Five micro servos move the lids and the tilt of an animatronic eye pair. Please design the one piece that holds them.

Datum: the frame's floor, below the midpoint between the eyes, y to the rear. All shafts lie at z = 27.6 and point sideways. Two servos face left with their ears' undersides at x = -36, and two face right at x = +36, at y = 42.2 and 55.2. The fifth faces left at x = 1.5, y = 42.2; its horn points up and swings, and a link meets it from the front and above.

Each servo has a body of 22.2 × 11.8 mm that reaches 17 mm behind the ears. Two 2 mm screws sit 8.6 mm above and 19 mm below the shaft. The lead, 1.2 mm thick, leaves at the upper end and must pass with the servo. All leads go on to the rear.

The frame offers M3 screws from below at (±32, 48.7) and (±32, 61.8). Stall torque is 0.18 N m per servo. Pupils must be able to change every servo with hand tools. 300 a year, indoors.

Five servos in two rows suggest a comb: three fingers on a rear wall, with the servos laid across them. It is printed in PLA filament on its rear wall, so the fingers stand upright and need no supports.

One slot runs through all fingers. It is 23.6 mm high: 22.2 for the body, 1.2 for the lead folded against its end, and 0.2 of play. The outer fingers are 8 mm wide and end at x = ±36, where the ears seat. The middle one has its face at x = 1.5. The gap to its left is open at the top, so the upright horn can swing.

The fifth servo's screws are hidden behind the left finger. They lie in line with the left front servo's screws, so those two pilot holes are 1.7 mm and go right through: a 1.3 mm hex key reaches the hidden screws once that servo is out and the fifth one's horn, which stands in front of the upper screw, is off its shaft. The horn's own screw is reached through the slot. The other pilots are 1.6 mm.

Two oval openings of 17 × 13 mm in the 4 mm rear wall pass the leads. The frame's screws bite in 2.5 mm holes, 8.5 mm deep.

The part in FreeCAD (millimetres):

```python
"""Servo block. Origin on the frame's floor, below the eye axis."""

import FreeCAD as App
import Part
from FreeCAD import Vector

PLAY = 0.3  # behind and beside a servo's body
FIT = 0.2  # in the slot, over a servo and its folded lead
LEAD_IN = 0.3  # at the mouths of pockets and pilot holes
M3_GRIP = 2.5
ST2_GRIP = 1.6
KEY_WAY = 1.7
SERVO_L = 22.2
SERVO_W = 11.8
SERVO_HOLES = 27.6
SERVO_DOWN = 17
SERVO_MID = SERVO_W / 2 - SERVO_L / 2
SERVO_SCREWS = (SERVO_MID + SERVO_HOLES / 2, SERVO_MID - SERVO_HOLES / 2)
BASE_T = 3
POST_H = 30
WIRE = 1.2
SERVO_SLOT = SERVO_L + WIRE + FIT  # a servo goes in and out with its lead folded against its end
FRAME_Z = BASE_T + POST_H
FRAME_T = 3
FLOOR_Z = FRAME_Z + FRAME_T
BLOCK_X, BLOCK_Y, BLOCK_TOP, FINGER_W, BLOCK_WALL = 36, (35, 65.6), 74.4, 8, 4
ROW_Y, SHAFT_Z, MID_X, MID_W = (42.2, 55.2), 63.6, 1.5, 10.5
BAR_Y, OVAL_AT, OVAL = 59, (-9, 63), (17, 13)
OUTLET_AT = (10, 54)  # where the leads leave the block
BLOCK_SCREWS = [(side * 32, y) for side in (-1, 1) for y in (48.7, 61.8)]


def block(x, y, z):
    """A box between three pairs of limits."""
    return Part.makeBox(x[1] - x[0], y[1] - y[0], z[1] - z[0], Vector(x[0], y[0], z[0]))


def prism(points, height):
    """An upright prism on the floor, over a polygon."""
    corners = [Vector(x, y, 0) for x, y in points]
    return Part.Face(Part.makePolygon(corners + corners[:1])).extrude(Vector(0, 0, height))


def oval(x, y, z, depth):
    """A lying slot through a wall, from y towards the rear."""
    r = OVAL[1] / 2
    s = OVAL[0] / 2 - r
    a, b = Vector(x - s, y, z - r), Vector(x + s, y, z - r)
    c, d = Vector(x + s, y, z + r), Vector(x - s, y, z + r)
    outline = Part.Wire([
        Part.LineSegment(a, b).toShape(),
        Part.Arc(b, Vector(x + s + r, y, z), c).toShape(),
        Part.LineSegment(c, d).toShape(),
        Part.Arc(d, Vector(x - s - r, y, z), a).toShape(),
    ])
    return Part.Face(outline).extrude(Vector(0, depth, 0))


def pilot(d, depth, at, into):
    """A hole with a lead-in."""
    mouth = d / 2 + LEAD_IN
    return Part.makeCylinder(d / 2, depth, at, into).fuse(Part.makeCone(mouth, 0, mouth, at, into))


front, rear = BLOCK_Y
top, shaft, wall = BLOCK_TOP - FLOOR_Z, SHAFT_Z - FLOOR_Z, rear - BLOCK_WALL
roof, floor = shaft + SERVO_MID + SERVO_SLOT / 2, shaft + SERVO_MID - SERVO_SLOT / 2
inner, ends, behind = BLOCK_X - FINGER_W, BLOCK_X - SERVO_DOWN - PLAY, ROW_Y[0] + SERVO_W / 2 + PLAY

comb = block((-BLOCK_X, BLOCK_X), (front, rear), (0, top))
comb = comb.cut(prism([(-inner, front), (MID_X, front), (MID_X, BAR_Y), (-inner + 8, BAR_Y), (-inner + 5.4, wall), (-inner + 2.6, wall), (-inner, BAR_Y)], top))
comb = comb.cut(prism([(MID_X + MID_W, front), (inner, front), (inner, BAR_Y), (inner - 2.6, wall), (ends, wall), (ends, behind), (MID_X + MID_W + 3, behind), (MID_X + MID_W, behind - 3)], top))
comb = comb.cut(block((-BLOCK_X, BLOCK_X), (front, wall), (floor, roof))).removeSplitter()

# the slot's mouths, along its roof
mouths = [e for e in comb.Edges if abs(e.CenterOfMass.z - roof) < 0.01]
mouths = [e for e in mouths if min(abs(e.CenterOfMass.x - x) for x in (-BLOCK_X, MID_X, BLOCK_X)) < FIT]
comb = comb.makeChamfer(LEAD_IN, mouths)

for x, z in (OVAL_AT, OUTLET_AT):
    comb = comb.cut(oval(x, wall, z - FLOOR_Z, BLOCK_WALL))

holes = []
for x, out, rows in ((-BLOCK_X, -1, ROW_Y[1:]), (BLOCK_X, 1, ROW_Y), (MID_X, -1, ROW_Y[:1])):
    holes += [pilot(ST2_GRIP, 7, Vector(x, y, shaft + z), Vector(-out, 0, 0)) for y in rows for z in SERVO_SCREWS]
# the left front servo's pilots go right through: a hex key reaches the tilt servo's screws through them
holes += [pilot(KEY_WAY, FINGER_W, Vector(-BLOCK_X, ROW_Y[0], shaft + z), Vector(1, 0, 0)) for z in SERVO_SCREWS]
holes += [pilot(M3_GRIP, 8.5, Vector(x, y, 0), Vector(0, 0, 1)) for x, y in BLOCK_SCREWS]
for hole in holes:
    comb = comb.cut(hole)

result = comb.removeSplitter()
Part.show(result)
```
